- What it does: covers the display of a dashboard robot and forms the visible face. With the display off, the face must look plain black; lit pixels must show through.
- Seat: a flat-floored recess 0.9 deep, 25.4 wide and 24.4 high. Its outline is a bowed square, a superellipse with exponent 3.4. Datum: middle of the recess floor.
- Window in the floor: 22.6 x 12 at the display, flaring slightly toward the lens, on the datum. The lit area is 21.7 x 10.9.
- A dimple in the floor, 2.6 across and 0.5 deep, 9.5 below the datum, can take a small bump.
- It must stay in its seat under road shake, with the window left clear.
- A helmet's chin band slides past in front: stay within 5 of the floor at the middle and 2 at the side edges.
- Sun and -20 to 70 °C. Quantity: 50,000 a year.

The face is looked at closely, so the lens is acrylic, injection moulded between polished halves: it is clear, glossy and harder to scratch than PC. A dark tint through the material hides the display until its pixels light.

The outline is 25.2 x 24.2 mm with the recess's own bowed sides, which leaves 0.1 mm all round. At 1.5 mm thick it stands about 0.6 mm out of the 0.9 mm recess at the middle.

The front is crowned to a 200 mm radius. At the side edges, 12.6 mm out, it falls by 12.6²/400 = 0.4 mm. That gives the face a soft reflection and hardly bends the picture. The back is flat, so that it can be bonded to the floor round the window.

A 0.2 mm bevel breaks the front edge, and a 0.3 mm chamfer at the back leads the lens into its seat. The gate goes on the back over the dimple, so its scar neither shows nor lifts the lens.

The model, in build123d:

```python
"""Lens. Tinted so dark that only the lit pixels show through it."""

import math
from build123d import *

SMALL_CHAMFER = 0.3  # round the back edge
FULLNESS = 3.4
LENS_W = 25.2
LENS_H = 24.2
LENS_T = 1.5
LENS_CROWN_R = 200
LENS_BEVEL = 0.2


def squircle(a, b, fullness, y=0):
    """A rounded square with bowed sides, of half sizes a and b."""
    turns = [math.radians(t) for t in range(0, 360, 10)]
    reach = [(abs(math.cos(t)) ** fullness + abs(math.sin(t)) ** fullness) ** (-1 / fullness) for t in turns]
    points = [(-a * r * math.sin(t), y + b * r * math.cos(t)) for r, t in zip(reach, turns)]
    edge = Edge.make_spline(points, periodic=True, parameters=list(range(len(points) + 1)))
    return Face(Wire([edge]))


with BuildPart() as lens:
    extrude(squircle(LENS_W / 2, LENS_H / 2, FULLNESS), amount=LENS_T + 1)
    with BuildSketch(Plane.XZ):  # the crown
        with BuildLine():
            crown = CenterArc((0, LENS_T - LENS_CROWN_R), LENS_CROWN_R, 85, 5)
            Polyline(crown @ 1, (0, -1), ((crown @ 0).X, -1), crown @ 0)
        make_face()
    revolve(axis=Axis.Z, mode=Mode.INTERSECT)
    chamfer(lens.faces().sort_by(Axis.Z)[-1].outer_wire().edges(), LENS_BEVEL)
    chamfer(lens.faces().sort_by(Axis.Z)[0].edges(), SMALL_CHAMFER)  # leads it into its seat

result = lens.part
```
